A battery plate made of 19 upright fabric tubes needs its lower ends closed, so that the filling cannot fall out. Take the tube ends as z = 0. The tubes have an 8 mm bore and stand 9 mm apart. A 3.2 mm metal spine ends at z = 0 in the centre of each, with a 3.4 mm barb 1.5 mm above its tip.

The part also stands the plate on four container ribs, whose tops are at z = -3 mm and x = ±24 and ±72 mm. The container walls there are 183.6 mm apart, and the plate should be centred between them. Separators leave 8.8 mm across the row. The load is about 30 N of plate weight, in sulfuric acid for the cell's life. Production takes 180,000 a year.

One moulding closes all 19 tubes, because separate plugs would mean 19 fittings per plate and no common foot. Polypropylene resists the acid and gives enough to pass over the barbs.

The foot is 3 mm thick and fills the height between ribs and tubes. At 182 mm long with round ends, it centres the plate with 0.8 mm to each wall. Its 8.8 mm width keeps it within the row.

Hollow stubs, 7 mm high and 7.8 mm across at the root, enter the 8 mm bores. Their 3° draft eases both moulding and entry. Each has a funnel 4.2 mm wide at the mouth that catches the spine, then a 3.1 mm hole that grips the last 3 mm of it, barb included. The holes are blind, so the foot shuts the tube completely. All the stubs point one way, so the tool opens straight.

CAD program (build123d, mm):

```python
"""Bottom bar. The tubes stand on z = 0; each hollow stub plugs one and grips its spine. The ends centre the plate in the case."""

from math import radians, tan
from build123d import *

DRAFT = 1
SPINES, SPINE_D, SPINE_PITCH = 19, 3.2, 9
SHOULDER_D = 7.8
TUBE_D = 8.8
FOOT_T, STUB_H, STUB_DRAFT, FUNNEL_D, FUNNEL_DRAFT, SPINE_GRIP = 3, 7, 3, 4.2, 8, 0.1
SEP_W = 182
CUT = Mode.SUBTRACT
ON_BASE = (Align.CENTER, Align.CENTER, Align.MIN)


def drum(d, z, h, mode=Mode.ADD, draft=DRAFT):
    """A round boss or hole, d across at height z, that narrows by its draft over h (down if negative)."""
    with Locations(Location((0, 0, z), (180 if h < 0 else 0, 0, 0))):
        if draft:
            Cone(d / 2, d / 2 - abs(h) * tan(radians(draft)), abs(h), align=ON_BASE, mode=mode)
        else:
            Cylinder(d / 2, abs(h), align=ON_BASE, mode=mode)


with BuildPart() as bar:
    with BuildSketch(Plane.XY.offset(-FOOT_T)):
        SlotOverall(SEP_W, TUBE_D)
    extrude(amount=FOOT_T, taper=DRAFT)
    with GridLocations(SPINE_PITCH, 0, SPINES, 1):
        drum(SHOULDER_D, 0, STUB_H, draft=STUB_DRAFT)
        drum(SPINE_D - SPINE_GRIP, 0, STUB_H, CUT, 0)
        drum(FUNNEL_D, STUB_H, -STUB_H, CUT, FUNNEL_DRAFT)

result = bar.part
```
